Air hoses and cables running along a jib must be held against tugging before they enter a duct. Design a strain relief to which the user ties them with ordinary cable ties up to 4.8 wide.

It sits on a flat steel bracket, on two M6 screws 36 above and 36 below the boom's centre line. The screws stand 16 mm out of the bracket, and each takes a 12 mm washer, 1.6 thick, and a lock nut 7 high. From 60 below the centre line downward, the space belongs to a hose holder.

The lines are up to 12 mm thick, and users add more later. Reckon with a 40 N tug on a tie. Four go on each jib, so 160 a year, and there is no money for a mould.

Ties need something to go round and something to stop them slipping off. Eight T-shaped teeth on each side of a 16 mm spine give both, at a pitch of 13 mm, which suits 12 mm lines on the four rows between the nuts. Each tooth leaves 6 mm between spine and head for a 4.8 tie, and 4 mm between heads to slip it in.

The teeth are 4 thick and lie 5 mm off the bracket, so a tie passes behind them with the comb already screwed on. A 40 N tug at 6 mm bends a tooth of 5 × 4 to 18 MPa, which PA12 bears.

Under the nuts the 9 mm spine is sunk to 6 mm. With washer and nut that makes 14.6 of the screw's 16 mm. The screw's end still stands 7 mm out of the comb's face, so the rows of teeth 32.5 above and below the centre line must stay empty: a line across them would lie on the nut and chafe. The two end rows take lines up to 7 mm thick. At 104 long, the comb ends 8 mm above the hose holder. Printing in nylon powder makes the undercut-free but fiddly teeth without a mould.

The model, in CadQuery:

```python
"""Comb. Strain relief: cable ties go round its T-shaped teeth."""

import cadquery as cq

STRAP_SCREW_Z = 36
STRAP_SCREWS = [(0, -STRAP_SCREW_Z), (0, STRAP_SCREW_Z)]
COMB_W, COMB_H, COMB_T, COMB_SPINE, COMB_TEETH, COMB_TOOTH_T = 36, 104, 9, 16, 8, 4
COMB_SEAT_D, COMB_SEAT_T = 12.5, 6  # under the washers
CLEAR = {4: 4.5, 5: 5.5, 6: 6.6, 8: 9, 10: 11, 12: 13.5, 14: 15.5, 16: 17.5, 20: 22}  # ISO 273

pitch = COMB_H / COMB_TEETH
top = cq.Workplane("XY", origin=(0, 0, COMB_T))

spine = cq.Workplane("XY").box(COMB_SPINE, COMB_H, COMB_T, centered=(True, True, False))
teeth = top.rarray(COMB_W, pitch, 1, COMB_TEETH).rect(COMB_W - 2, 5).extrude(-COMB_TOOTH_T)
heads = (
    top.rarray(COMB_W - 4, pitch, 2, COMB_TEETH)
    .rect(4, 9)
    .extrude(-COMB_TOOTH_T)
    .edges("|Z")
    .fillet(1)
)

result = (
    spine.union(teeth)
    .union(heads)
    .faces(">Z")
    .workplane(origin=(0, 0, COMB_T))
    .pushPoints(STRAP_SCREWS)
    .cboreHole(CLEAR[6], COMB_SEAT_D, COMB_T - COMB_SEAT_T)
)
```
